Upper half of the electronics box under a small desktop camera robot. Datum: middle of the seam with the lower tray, z up, ports towards -y.

- The tray is 86 mm square with 11 mm corner cuts. Its tabs rise 2.6 mm inside, outer faces on an 80.6 mm square. M3 screws come up at (±33, ±33), tips at z 6.3.
- Front: USB-B shell 12 mm wide, middle x -11.4, top z 7.2; barrel plug grip 9.5 mm across, axis x 19.05, z 2.7.
- A terminal block 10 mm wide stands behind the front wall at x 24, top z 18.8. Its wires must be visible with the box shut.
- Rear: a tray tongue 45 mm wide, with a circuit board and sockets above it up to z 14.6, reaches the outer face.
- Four M3 threaded spacers on 40 x 28 mm stand on top and carry 0.4 kg.
- The circuit board gives off a few watts. A plate 8 mm above the box has a 22 x 12 mm window at (0, -16).
- 20 a year.

Twenty covers with openings in two walls and the top suit filament printing; PETG is tough enough for melted-in inserts. The walls and top are 2.4 mm thick and the cover is 29 mm high, which leaves 7.8 mm above the terminal block for the spacer screws' heads and air.

It prints on its top. The USB, barrel, terminal and rear openings all start at the seam, so they face upward and need no support. They also let the cover drop straight over the connectors. Only the 25 x 6 mm slot in the front wall needs support.

Inside, 81.2 mm between walls leaves 0.3 mm at each tab. Four 8 mm posts merge into the corner walls. Their 4 mm holes are 8 mm deep: a 4 mm insert, then room for the screw tip. The rear notch is 46.2 mm wide and ends 1.2 mm above the sockets. A 22 x 12 mm vent matches the plate's window, beside four 3.4 mm spacer holes.

The part in FreeCAD (millimetres):

```python
"""Box cover."""

import math
import FreeCAD as App
import Part
from FreeCAD import Vector

M3 = 3
M3_CLEAR = 3.4
INSERT_L = 4
INSERT_WALL = 0.5
BED_EDGE = 0.4
BOX_W = 86
BOX_H = 39
BOX_CORNER = 11
BOX_WALL = 2.4
BOX_SEAM = 10
BOX_POST = 33  # corner posts on the diagonals
BOX_POST_D = 8
PORT_PLAY = 0.6
JACK_NOTCH = 12
SHIELD_SLOT = (-9, 16, 28, 34)  # x and z limits in the port wall
TERMINAL_X, TERMINAL_TOP = 24, 34  # middle and top of the opening in front of the terminal block
UNO_W = 53.34
PCB_T = 1.6
UNO_Z = 4.6
PITCH = 2.54
SOCKET_H = 8.5
USB_B = (16.3, 12, 11)  # USB-B shell: length, width, height
USB_B_AT = (-6.3, 38.1)
JACK_AT = (-1.8, 7.62)
JACK_AXIS = 6.5
SHIELD_TONGUE_W = 45  # carries the three sockets through the rear wall
TERMINAL = (7.6, 10, 10)
XH_SIDES = (3.4, 2.35)  # from the pins to the plain and the slotted wall
SPACER_PITCH = (40, 28)
PLATE_WINDOW = (0, -16, 22, 12)  # x, y, length, width
SHIELD_Z = PCB_T + SOCKET_H + PITCH
USB_B_X, JACK_X, PORT_Z = UNO_W / 2 - USB_B_AT[1], UNO_W / 2 - JACK_AT[1], UNO_Z + PCB_T


def corners(length, width):
    return [(i * length / 2, j * width / 2) for i in (-1, 1) for j in (-1, 1)]


def octagon(length, width, corner):
    x, y = length / 2, width / 2
    points = [
        Vector(x, -y + corner, 0),
        Vector(x, y - corner, 0),
        Vector(x - corner, y, 0),
        Vector(-x + corner, y, 0),
        Vector(-x, y - corner, 0),
        Vector(-x, -y + corner, 0),
        Vector(-x + corner, -y, 0),
        Vector(x - corner, -y, 0),
    ]
    return Part.Face(Part.makePolygon(points + points[:1]))


def box_inside(gap=0):
    inset = BOX_WALL + gap
    return octagon(BOX_W - 2 * inset, BOX_W - 2 * inset, BOX_CORNER - inset * (2 - math.sqrt(2)))


def box_posts():
    x, r = BOX_POST * math.sqrt(2), BOX_POST_D / 2
    end = x + r + BOX_WALL / 2
    a, b, c, d = Vector(x, -r, 0), Vector(end, -r, 0), Vector(end, r, 0), Vector(x, r, 0)
    outline = Part.Wire([
        Part.LineSegment(a, b).toShape(),
        Part.LineSegment(b, c).toShape(),
        Part.LineSegment(c, d).toShape(),
        Part.Arc(d, Vector(x - r, 0, 0), a).toShape(),
    ])
    post = Part.Face(outline)
    return [post.rotated(Vector(0, 0, 0), Vector(0, 0, 1), 45 + 90 * i) for i in range(4)]


height = BOX_H - BOX_SEAM
posts = corners(2 * BOX_POST, 2 * BOX_POST)
port_z = PORT_Z - BOX_SEAM
x0, x1, z0, z1 = SHIELD_SLOT

cover = octagon(BOX_W, BOX_W, BOX_CORNER).extrude(Vector(0, 0, height))
cover = cover.makeChamfer(BED_EDGE, [e for e in cover.Edges if e.BoundBox.ZLength < 0.01])
cover = cover.cut(box_inside().extrude(Vector(0, 0, height - BOX_WALL)))
cover = cover.fuse([post.extrude(Vector(0, 0, height)) for post in box_posts()]).removeSplitter()

# seats of four heat-set inserts
cuts = [Part.makeCylinder(M3 / 2 + INSERT_WALL, 2 * INSERT_L, Vector(x, y, 0)) for x, y in posts]


def port(x, z, length, width):
    return Part.makeBox(length, BOX_WALL, width, Vector(x, -BOX_W / 2, z))


# USB-B, barrel plug, a slot over the shield and the opening before its terminal block
cuts += [
    port(USB_B_X - USB_B[1] / 2 - PORT_PLAY, port_z - PORT_PLAY, USB_B[1] + 2 * PORT_PLAY, USB_B[2] + 2 * PORT_PLAY),
    port(JACK_X - JACK_NOTCH / 2, port_z + JACK_AXIS - JACK_NOTCH / 2, JACK_NOTCH, JACK_NOTCH),
    port(x0, z0 - BOX_SEAM, x1 - x0, z1 - z0),
    port(TERMINAL_X - TERMINAL[1] / 2, 0, TERMINAL[1], TERMINAL_TOP - BOX_SEAM),
]

# notch for the shield's three sockets
notch_w = SHIELD_TONGUE_W + 2 * PORT_PLAY
notch_h = port_z + SHIELD_Z + sum(XH_SIDES) + 2 * PORT_PLAY
cuts.append(Part.makeBox(notch_w, 2 * BOX_WALL, notch_h, Vector(-notch_w / 2, BOX_W / 2 - BOX_WALL, 0)))

# vent under the base plate's window
x, y, length, width = PLATE_WINDOW
vent = Part.makeBox(length, width, BOX_WALL, Vector(x - length / 2, y - width / 2, height - BOX_WALL))
cuts.append(vent.makeFillet(2, [e for e in vent.Edges if e.BoundBox.ZLength > BOX_WALL / 2]))
for x, y in corners(*SPACER_PITCH):
    cuts.append(Part.makeCylinder(M3_CLEAR / 2, BOX_WALL, Vector(x, y, height - BOX_WALL)))

for tool in cuts:
    cover = cover.cut(tool)

result = cover.removeSplitter()
Part.show(result)
```
